Between a small gear motor and a bronze wheel, this part gears down a prosthetic gripper and keeps it from being forced open. Take the point abreast of the wheel's axis as zero along the part's axis. The motor's shaft, 4 mm in diameter and 3.5 mm over its flat, reaches to -4.5 mm, and the motor's boss ends at -10 mm. A ball bearing with a 5 mm bore and an inner ring of 7.6 mm outside diameter sits from 9 to 13 mm. Between them is a bore of 11 mm, through which the part is fitted from the bearing's end. The wheel has 34 right-hand teeth of module 0.6 at 3.8 degrees, 6 mm wide, and its axis is 14.7 mm away. The part runs at 820 rpm with 0.1 N m, and takes 345 N of thrust either way. A hand key must be able to turn it from the bearing's end, anticlockwise to open the jaws. 150 a year.

The wheel's pitch radius is 10.2 mm, so 4.5 mm is left for the worm: a 9 mm pitch diameter with one start. The tips measure 10.2 mm and pass the 11 mm bore. The thread is 11 mm long. Sliding under load calls for a hard surface, so the worm is turned from 420 stainless, hardened, and ground on its journal.

A broached D-seat, 5.2 mm deep, takes the motor's shaft by its flat. The 3 mm pilot runs 4.5 mm deeper to hold the broach's chips, since this hole is blind.

At the other end a 7.4 mm shoulder meets the bearing's inner ring and stays off the outer one. The 5 mm journal ends 0.2 mm inside the ring's face, so a screw and washer in the M3 thread clamp the ring. Thrust then passes both ways into the bearing and not into the motor. The same screw's head takes the hand key. Opening the jaws turns it the way that undoes it, and to free the worm under 345 N takes about 0.15 N m at a friction of 0.15. So the screw is set in threadlocker and tightened to 0.8 N m, with the worm held by a D-shaped key in its seat before the motor is fitted.

The model, in CadQuery:

```python
"""Worm."""

import math
import cadquery as cq

LEAD_IN = 0.3
M3 = 3
PRESSURE_ANGLE, BACKLASH = 20, 0.05  # each gear's teeth are so much thinner
WORM_MODULE = 0.6
WORM_D = 9
WORM_L = 11
MOTOR_SHAFT_D = 4
MOTOR_FLAT = 3.5
WORM_FOOT, WORM_NECK_D, WORM_SEAT, CHIP_ROOM_D, CHIP_ROOM = -9.5, 7.4, 5.2, 3, 4.5  # the pilot runs on below the seat and takes the broach's chips
WORM_MOUTH_D = 4.8
BEARING_BORE = 5
BEARING_T = 4
CASE_END = 13
TAPPED_DEPTH = 7


def turned(profile):
    """The half section of a round piece, from its (diameter, z) corners."""
    return cq.Workplane("XZ").polyline([(d / 2, z) for d, z in profile]).close()


LEAD_ANGLE = math.degrees(math.asin(WORM_MODULE / WORM_D))
WORM_LEAD = math.pi * WORM_MODULE / math.cos(math.radians(LEAD_ANGLE))


def revolved(profile):
    return turned(profile).revolve(360, (0, 0, 0), (0, 1, 0))


WORM_TIP_D, WORM_ROOT_D, BEARING_SEAT = WORM_D + 2 * WORM_MODULE, WORM_D - 2.5 * WORM_MODULE, CASE_END - BEARING_T
WORM_END, WORM_CHAMFER = CASE_END - 0.2, (WORM_TIP_D - WORM_NECK_D) / 2
WORM = [
    (0, WORM_FOOT),
    (WORM_NECK_D - 2 * LEAD_IN, WORM_FOOT),
    (WORM_NECK_D, WORM_FOOT + LEAD_IN),
    (WORM_NECK_D, -WORM_L / 2),
    (WORM_TIP_D, -WORM_L / 2 + WORM_CHAMFER),
    (WORM_TIP_D, WORM_L / 2 - WORM_CHAMFER),
    (WORM_NECK_D, WORM_L / 2),
    (WORM_NECK_D, BEARING_SEAT),
    (BEARING_BORE, BEARING_SEAT),
    (BEARING_BORE, WORM_END - 0.2),
    (BEARING_BORE - 2 * 0.2, WORM_END),
    (M3, WORM_END),
    (M3, WORM_END - TAPPED_DEPTH),
    (0, WORM_END - TAPPED_DEPTH),
]
WORM_GROOVE = WORM_LEAD / 2 + BACKLASH - (WORM_D - WORM_ROOT_D) * math.tan(math.radians(PRESSURE_ANGLE))  # its width at the root


def d_shape():
    """The section of the motor's shaft."""
    r = MOTOR_SHAFT_D / 2
    flat = MOTOR_FLAT - r
    half = math.sqrt(r**2 - flat**2)
    return (
        cq.Workplane("XY", origin=(0, 0, WORM_FOOT))
        .moveTo(flat, half)
        .threePointArc((-r, 0), (flat, -half))
        .close()
    )


depth = (WORM_TIP_D - WORM_ROOT_D) / 2 + 0.1
mouth = WORM_GROOVE / 2 + depth * math.tan(math.radians(PRESSURE_ANGLE))
section = turned([(WORM_ROOT_D, -WORM_GROOVE / 2), (WORM_ROOT_D + 2 * depth, -mouth), (WORM_ROOT_D + 2 * depth, mouth), (WORM_ROOT_D, WORM_GROOVE / 2)])
groove = section.sweep(cq.Workplane(obj=cq.Wire.makeHelix(WORM_LEAD, WORM_LEAD, WORM_D / 2)), isFrenet=True)

part = revolved(WORM).rotate((0, 0, 0), (0, 0, 1), 90)
for turn in range(-4, 4):
    part = part.cut(groove.translate((0, 0, turn * WORM_LEAD)))
part = part.cut(d_shape().extrude(WORM_SEAT))

chip_room = revolved([
    (0, WORM_FOOT),
    (WORM_MOUTH_D, WORM_FOOT),
    (CHIP_ROOM_D, WORM_FOOT + (WORM_MOUTH_D - CHIP_ROOM_D) / 2),
    (CHIP_ROOM_D, WORM_FOOT + WORM_SEAT + CHIP_ROOM),
    (0, WORM_FOOT + WORM_SEAT + CHIP_ROOM),
])
result = part.cut(chip_room)
```
